The hinged lid of a mains-powered bench centrifuge has a steel liner and this outer cover. Datum: rotor axis at the deck's top, lid shut; x right, y back, z up.

- Outside: 320 mm wide, arched from z = 36 in the middle to 30 at the sides. It continues the front panel, which ends at y = −165 and has grooves 0.8 wide and 0.5 deep at x = ±136.
- Liner: floor at z = 6.2, with 4.5 mm holes at x = ±115, y = ±114. Its flanges reach x = ±156, y = −162.5 and 160.5. The front one closes the lid's front.
- Two loose 8 mm rods, 312 long, lie across at y = 150, z = 17 and y = 125, z = 16. They must stay in.
- A window on the axis has a 27.6 mm neck above a 32 mm flange, whose top is at z = 32.9.
- The lid swings 60° about the rear rod, clear of the deck.
- Hands press with 30 N or pull with 50 N at y = −153.5.
- It is wiped with ethanol and must not feed a flame.
- 3,000 a year.

This cover has to close over the liner, keep rods and window in place, and take a hand's pull. I mould it in flame-retardant ABS, so that bosses, ribs and window hole come in one piece. Walls are 3 mm with 1° of draft. The front stays open, since the liner closes it.

Four bosses stand on the liner's floor and take 4.2 mm tapping screws from below. A pull of 50 N at the front edge loads the front pair with 50 × (153.5 + 114) / 228 = 59 N, about 29 N a screw. Two cross ribs stiffen the wide top. They are under 2 mm thick at the root, to limit sink marks.

The sides pass the rods' ends with about 0.7 mm to spare, so the rods need no clips. The 28 mm hole lets the window's neck through and holds its flange down.

A square lower rear corner would swing at a radius of 20.5 mm, but the hinge is only 17 mm above the deck. I cut it back to under 16 mm.

The model, in CadQuery:

```python
"""Lid shell, drawn shut. Here z = 0 is the bench, 206 below the deck's top."""

import math
import cadquery as cq

HALF = 160
REAR = 161
SHOULDER = 236
CROWN = 6
WALL, DRAFT = 3, 1  # mouldings
SEAM_X, SEAM_W, SEAM_DEPTH = 136, 0.8, 0.5
HINGE_Y = 150
HINGE_Z = 223
LINER_T = 1.2
LINER_Z = 211
GLASS_TOP_D = 28
SKIRT_Z, LID_FRONT, LID_REAR = 208, -163.5, 164
LID_SCREWS = [(x, y) for x in (-115, 115) for y in (-114, 114)]
HOOK_X = 133
RIB_Y, RIB_Z = 123, 230


def under_crown(inset):
    """All that lies under the arched top of lid and panel."""
    r = (HALF**2 + CROWN**2) / (2 * CROWN)
    x = HALF + 10
    edge_z = SHOULDER + CROWN - r + math.sqrt((r - inset) ** 2 - x**2)
    return (
        cq.Workplane("XZ")
        .moveTo(-x, -300)
        .lineTo(x, -300)
        .lineTo(x, edge_z)
        .threePointArc((0, SHOULDER + CROWN - inset), (-x, edge_z))
        .close()
        .extrude(300, both=True)
    )


def seams(rear=REAR + 10):
    """Two thin slabs in which the seam lines of panel, lid and base lie."""
    return (
        cq.Workplane("XY")
        .pushPoints([(-SEAM_X, rear - 420), (SEAM_X, rear - 420)])
        .box(SEAM_W, 420, 260, centered=(True, False, False))
    )


def lid_body(inset):
    height = SHOULDER + 10 - SKIRT_Z
    slope = math.tan(math.radians(DRAFT)) * height
    rear = LID_REAR - inset
    return (
        cq.Workplane("XY", origin=(0, 0, SKIRT_Z - 1))
        .moveTo(0, rear - 170)
        .rect(2 * (HALF - inset), 340)
        .workplane(offset=height + 1)
        .moveTo(0, rear - slope - 170)
        .rect(2 * (HALF - inset - slope), 340)
        .loft(ruled=True)
        .intersect(under_crown(inset))
        .edges()
        .filter(lambda e: e.Center().z > SHOULDER - 5 and e.Center().y > LID_FRONT)
        .fillet(max(2 - inset, 0.5))
    )


def lid_side():
    top = SHOULDER + 10
    return [
        (LID_FRONT, SKIRT_Z),
        (HINGE_Y + 5, SKIRT_Z),
        (LID_REAR - WALL - 1, HINGE_Z - 2),
        (LID_REAR + 1, HINGE_Z - 2),
        (LID_REAR + 1, top),
        (LID_FRONT + 0.5, top),
    ]


seat = LINER_Z + LINER_T


def screw_cones(r1, r2, height):
    """A cone on the liner's seat at each lid screw."""
    cones = [cq.Solid.makeCone(r1, r2, height, cq.Vector(x, y, seat)) for x, y in LID_SCREWS]
    return cq.Workplane(obj=cq.Compound.makeCompound(cones))


inside = screw_cones(4.2, 4.6, 30)
for y in (-RIB_Y, RIB_Y):  # cross ribs
    inside = inside.union(
        cq.Workplane("YZ")
        .polyline([(y - 0.8, RIB_Z), (y + 0.8, RIB_Z), (y + 1, RIB_Z + 12), (y - 1, RIB_Z + 12)])
        .close()
        .extrude(HOOK_X - 8, both=True)
    )
inside = inside.intersect(lid_body(WALL / 2))

# the rear corner clears the deck as the lid swings
side = cq.Workplane("YZ").polyline(lid_side()).close().extrude(HALF + 1, both=True)

result = (
    lid_body(0)
    .cut(lid_body(WALL))
    .union(inside)
    .cut(seams().cut(under_crown(SEAM_DEPTH)))
    .cut(screw_cones(1.7, 1.45, SHOULDER - seat))
    .cut(cq.Workplane("XY", origin=(0, 0, SHOULDER)).circle(GLASS_TOP_D / 2).extrude(10))
    .intersect(side)
)
```
